This part mounts a small motor behind a round gear case and closes the case's grease room. Datum: the large gear's axis and the case's rear face. "Up" means toward the motor's axis, which lies 40 up.

The case is Ø134 behind and nothing may overhang it. A 0.5 gasket lies between. The grease room is open at the case's rear face, Ø57 round the gear's axis and Ø32 round the motor's. The case has M4 threads 29 either side, at 26 down and 46 up, and Ø5 dowel holes 29 either side, at 28 up.

The motor has a 40 square flange, a Ø30 × 2.5 spigot and four M3 screws on Ø46. It carries a pinion of Ø29.6, which should come out with it. An O-ring of 31 × 1.5 seals its flange. A Ø25 tube turns on the gear's axis and needs a 25 × 35 × 7 lip seal. Peak tooth force is about 100 N. Both axes must hold their distance within a few hundredths. 1,000 a year.

Two axes must keep their distance, so both seats are bored in one set-up in a single milled plate of 6061-T6. Two Ø5 dowels, reamed within 0.02, carry that accuracy over to the gear case; the screws only clamp.

The plate is 10 thick. That takes the 7 mm lip seal and leaves a 3 mm ledge in front of it, toward the case, and gives the motor's M3 screws enough thread. These threads run right through, and the lower two come out at the rim of the grease room, so the screws go in with thread locker, which also seals them. The motor's seat is a Ø30 hole right through, so the Ø29.6 pinion passes with its motor. A rebate 1.2 deep squeezes the 1.5 O-ring by a fifth. Between rebate and seal seat 5.25 of metal remain, and 4.75 at the face, where the seat has its lead-in.

The outline is 70 × 96. Its two corners beside the motor are cut off by 13, since with only an 8 mm radius they would overhang the round case.

The part in build123d (millimetres):

```python
"""J4 motor plate.

The origin lies on the large gear's axis, in the plate's gasket face, 0.5 behind the case's rear face.
+y is up, toward the motor's axis, and +z points away from the case.
"""

import math
from collections import namedtuple
from build123d import *

WAYS = {"+X": (1, 0, 0), "-X": (-1, 0, 0), "+Y": (0, 1, 0), "-Y": (0, -1, 0), "+Z": (0, 0, 1), "-Z": (0, 0, -1)}
ORIGIN = (0, 0, 0)
UP = (Align.CENTER, Align.CENTER, Align.MIN)
DOWN = (Align.CENTER, Align.CENTER, Align.MAX)
PITCH = {3: 0.5, 4: 0.7, 5: 0.8, 6: 1, 8: 1.25, 10: 1.5, 12: 1.75, 16: 2}
CLEARANCE = {3: 3.4, 4: 4.5, 5: 5.5, 6: 6.6, 8: 9, 10: 11, 12: 13.5, 16: 18}
LEAD_IN = 0.5
GROOVE = 1.2
Seat = namedtuple("Seat", "way floor d height lead", defaults=(45,))  # an H7 bore, and the angle of its lead-in
Recess = namedtuple("Recess", "way floor d height")  # a round face or a clearance bore
Rim = namedtuple("Rim", "way floor d height outer")  # a round boss, freed as far as the outer diameter
Pocket = namedtuple("Pocket", "way floor length width radius height")  # a flat face or an opening
Drilled = namedtuple("Drilled", "way points d depth head sunk", defaults=(0, 0))  # points: where the screw heads bear
Reamed = namedtuple("Reamed", "way points d depth")
Tapped = namedtuple("Tapped", "way points m depth drilled fine", defaults=(0, 0))
Gear = namedtuple("Gear", "module teeth start end")


def on(way, point=ORIGIN):
    """A frame at the point whose z looks that way; its x is the next axis."""
    z = Vector(WAYS.get(way, way))
    x = {"X": (0, 1, 0), "Y": (0, 0, 1), "Z": (1, 0, 0)}[way[1]] if way in WAYS else None
    return Plane(origin=point, x_dir=x, z_dir=z).location


def place(frame, *point):
    return tuple(round(v, 4) for v in (frame * Pos(*point)).position)


def spaced(count, first=0):
    return tuple(first + 360 * k / count for k in range(count))


def polar(radius, angle):
    return radius * math.cos(math.radians(angle)), radius * math.sin(math.radians(angle))


def bolt_circle(way, centre, pcd, angles):
    return [place(on(way, centre), *polar(pcd / 2, a)) for a in angles]


def spots(holes):
    return [on(holes.way, p) for p in holes.points]


def pitch_of(tapped):
    return tapped.fine or PITCH[tapped.m]


def drill_depth(tapped):
    return tapped.drilled or tapped.depth + 3 * pitch_of(tapped)


Servo = namedtuple("Servo", "flange flange_t pcd screw spigot spigot_h body body_l brake brake_l encoder encoder_l shaft shaft_l key fins sockets")
J4_MOTOR = Servo(40, 5, 46, 3, 30, 2.5, 39, 68, 39, 30, 38, 22, 8, 25, 0, 0, (0, 0))
MOTOR_BOLTS = spaced(4, 45)


def motor_seat(axis, way, face, motor):
    """The rebate of the O-ring under a motor's flange, and the spigot's bore under it."""
    depth = motor.spigot_h + 1
    return {f"{axis} O-ring rebate": Recess(way, place(on(way, face), 0, 0, -GROOVE), motor.spigot + 4.5, GROOVE),
            f"{axis} motor seat": Seat(way, place(on(way, face), 0, 0, -depth), motor.spigot, depth - GROOVE)}


J4_GEAR, J4_PINION = Gear(0.8, 65, 175, 183), Gear(0.8, 35, 175, 183)  # this part uses only their modules and teeth; the pinion comes out with its motor
J4_OFFSET = J4_GEAR.module * (J4_GEAR.teeth + J4_PINION.teeth) / 2
J4_PLATE_T = 10
J4_PLATE_SIZE = (70, 96)
J4_PLATE_MIDDLE = 13
J4_PLATE_CORNER = 8
J4_PLATE_CHAMFER = 13
J4_PLATE_SCREWS = [(u, v) for u in (-29, 29) for v in (-26, 46)]
J4_PLATE_DOWELS, SMALL_DOWEL = [(-29, 28), (29, 28)], (5, 10)  # fix the centre distance and centre the lip seal
J4_PLATE_CUTS = {
    "seal seat": Seat("+Z", (0, 0, J4_PLATE_T - 7), 35, 7),
    "tube way": Recess("+Z", (0, 0, -0.5), 27, J4_PLATE_T - 6.5),
    "motor seat": Seat("+Z", (0, J4_OFFSET, -0.5), J4_MOTOR.spigot, J4_PLATE_T + 0.5 - GROOVE),
    "O-ring rebate": motor_seat("J4", "+Z", (0, J4_OFFSET, J4_PLATE_T), J4_MOTOR)["J4 O-ring rebate"],
    "dowels": Reamed("+Z", [(u, v, J4_PLATE_T) for u, v in J4_PLATE_DOWELS], SMALL_DOWEL[0], J4_PLATE_T + 1),
    "motor threads": Tapped("+Z", bolt_circle("+Z", (0, J4_OFFSET, J4_PLATE_T), J4_MOTOR.pcd, MOTOR_BOLTS), 3, J4_PLATE_T + 1),
    "screw holes": Drilled("+Z", [(u, v, J4_PLATE_T) for u, v in J4_PLATE_SCREWS], CLEARANCE[4], J4_PLATE_T),
}


def outline(plane, points):
    """A closed sketch through the points; a third number rounds that corner."""
    with BuildSketch(plane) as sketch:
        with BuildLine():
            Polyline(*[p[:2] for p in points], close=True)
        make_face()
        for p in points:
            if len(p) > 2:
                fillet(sketch.vertices().sort_by_distance((*p[:2], 0))[0], p[2])
    return sketch.sketch


def panel(way, centre, length, width, radius):
    with BuildSketch(Plane(on(way, centre))) as sketch:
        if width == 2 * radius:
            SlotOverall(length, width)
        else:
            RectangleRounded(length, width, radius)
    return sketch.sketch


def spun(way, centre, points, mode=Mode.ADD):
    """Revolves (radius, height) points about that way."""
    frame = Plane(on(way, centre))
    revolve(outline(Plane(frame.origin, frame.x_dir, -frame.y_dir), points), Axis(centre, frame.z_dir), mode=mode)


def rod(way, start, d, length, mode=Mode.ADD):
    with Locations(on(way, start)):
        Cylinder(d / 2, length, align=UP, mode=mode)


def cut(*features):
    """Takes seats, faces and holes out of the part that is being built."""
    for f in features:
        if isinstance(f, Seat):
            r, lead = f.d / 2, LEAD_IN / math.tan(math.radians(f.lead))
            spun(f.way, f.floor, [(0, 0), (r, 0), (r, f.height - lead), (r + LEAD_IN, f.height), (0, f.height)], Mode.SUBTRACT)
        elif isinstance(f, Recess):
            rod(f.way, f.floor, f.d, f.height, Mode.SUBTRACT)
        elif isinstance(f, Rim):
            spun(f.way, f.floor, [(f.d / 2, 0), (f.outer / 2, 0), (f.outer / 2, f.height), (f.d / 2, f.height)], Mode.SUBTRACT)
        elif isinstance(f, Pocket):
            extrude(panel(f.way, f.floor, f.length, f.width, f.radius), f.height, mode=Mode.SUBTRACT)
        else:
            with Locations(*spots(f)):
                if isinstance(f, Tapped):
                    Cylinder(f.m / 2, f.depth, align=DOWN, mode=Mode.SUBTRACT)
                    Cylinder((f.m - pitch_of(f)) / 2, drill_depth(f), align=DOWN, mode=Mode.SUBTRACT)
                elif f.d:
                    Cylinder(f.d / 2, f.depth, align=DOWN, mode=Mode.SUBTRACT)
                if isinstance(f, Drilled) and f.head:
                    Cylinder(f.head / 2, f.sunk, align=UP, mode=Mode.SUBTRACT)


def j4_plate_corners(room=0):
    """Cut off beside the motor, where the round gear case ends."""
    u, low, high = J4_PLATE_SIZE[0] / 2 + room, J4_PLATE_MIDDLE - J4_PLATE_SIZE[1] / 2 - room, J4_PLATE_MIDDLE + J4_PLATE_SIZE[1] / 2 + room
    half = [(u, low), (u, high - J4_PLATE_CHAMFER - room / 2), (u - J4_PLATE_CHAMFER - room / 2, high)]
    return [(x, y, J4_PLATE_CORNER) for x, y in half + [(-x, y) for x, y in half[::-1]]]


def j4_plate_outline(room=0):
    return outline(Plane.XY, j4_plate_corners(room))


with BuildPart() as plate:
    extrude(j4_plate_outline(), J4_PLATE_T)
    cut(*J4_PLATE_CUTS.values())

result = plate.part
```
